Two brakes on a lifting arm share this caliper body. It straddles the edge of a 6 mm steel disc, which reaches 17 mm beyond the pads' centre. Above the disc is a fixed pad, 29 mm across and 7.5 mm thick with an M8 stud; below it a loose puck, 29.9 mm across and 13 mm high, is pushed up by a spring cylinder with up to 2,800 N. The cylinder is 62 mm square, with four M6 screws on a 48 mm square. The body must slide freely up and down in a slot 64 mm wide and 78 mm long, which takes a drag of about 2 kN. The slot's outer end, beyond the disc's edge, lies 46 mm from the pads' centre, and its corners are rounded to 6.5 mm at most. One brake's slot lies 10 to 30 mm above the disc's middle, the other's 5 to 30 mm below. The fixed pad has to be replaceable. Dusty, indoors, 240 a year.

Sliding flanks, a guided puck and a stiff C-shape in one piece call for milling. I use 6061-T6 bar, anodised so that flanks and bore resist wear.

The body is 63.9 mm wide and 77.5 mm long, which leaves 0.1 and 0.5 mm of play. Its flanks run from 26 mm above the disc's middle to 26 mm below. The same body thus bears in the high slot and in the low one.

The puck runs in a 30 mm bore through the lower jaw, which takes its drag, so the cylinder's rod sees no side load. The fixed pad, 1 mm smaller, is screwed in and out through that bore while the body is off the disc.

The throat ends 26 mm from the pads' centre, 9 mm clear of the disc's edge. The back behind it is nearly 20 mm thick. It bends with 2,800 N on a lever of 36 mm, and with the direct pull that makes about 26 MPa. Four M6 threads, 14 mm deep, hold the cylinder from below.

The part in CadQuery (millimetres):

```python
"""Caliper. It floats on its flanks, in a slot above the disc's middle or in one below it.
The origin is the pads' centre at the disc's middle; x points out past the disc's edge."""

import cadquery as cq

PITCH = {6: 1}
LEAD = 1  # lead-in chamfers
DISC_T = 6
PAD_D = 30
PAD_T = 7.5
CALIPER_TOP, CALIPER_R, THROAT, THROAT_R, JAW_LOW, CALIPER_TAP = 26, 7, 26, 6.5, -6, 14
JAW_HIGH = DISC_T / 2 + PAD_T
ARM_CALIPER = (64, 46, -26, 48, 6)
GUIDE_PLAY = 0.1
END_PLAY = 0.5


def core(m):
    """Tap drill for a thread."""
    return round(m - PITCH[m] + 0.001, 1)


w, back, bottom, screws, thread = ARM_CALIPER

throat = (
    cq.Workplane("XY", origin=(-w, 0, JAW_LOW))
    .box(w + THROAT, 2 * w, JAW_HIGH - JAW_LOW, centered=(False, True, False))
    .edges("|Y and >X")
    .fillet(THROAT_R)
)

caliper = (
    cq.Workplane("XY", origin=((back - w / 2) / 2, 0, bottom))
    .box(w / 2 + back - END_PLAY, w - GUIDE_PLAY, CALIPER_TOP - bottom, centered=(True, True, False))
    .edges("|Z")
    .fillet(CALIPER_R)
    .cut(throat)
)

# this bore guides the puck and takes its drag
caliper = (
    caliper.faces("<Z")
    .workplane(origin=(0, 0, 0))
    .cskHole(PAD_D, PAD_D + LEAD, 90, depth=-bottom)
)
caliper = caliper.faces(">Z").workplane(origin=(0, 0, 0)).hole(8, CALIPER_TOP)

# Blind threads, drilled three pitches deeper.
caliper = (
    caliper.faces("<Z")
    .workplane(origin=(0, 0, 0))
    .rect(screws, screws, forConstruction=True)
    .vertices()
    .cboreHole(core(thread), thread, CALIPER_TAP, depth=CALIPER_TAP + 3 * PITCH[thread])
)

result = caliper
```
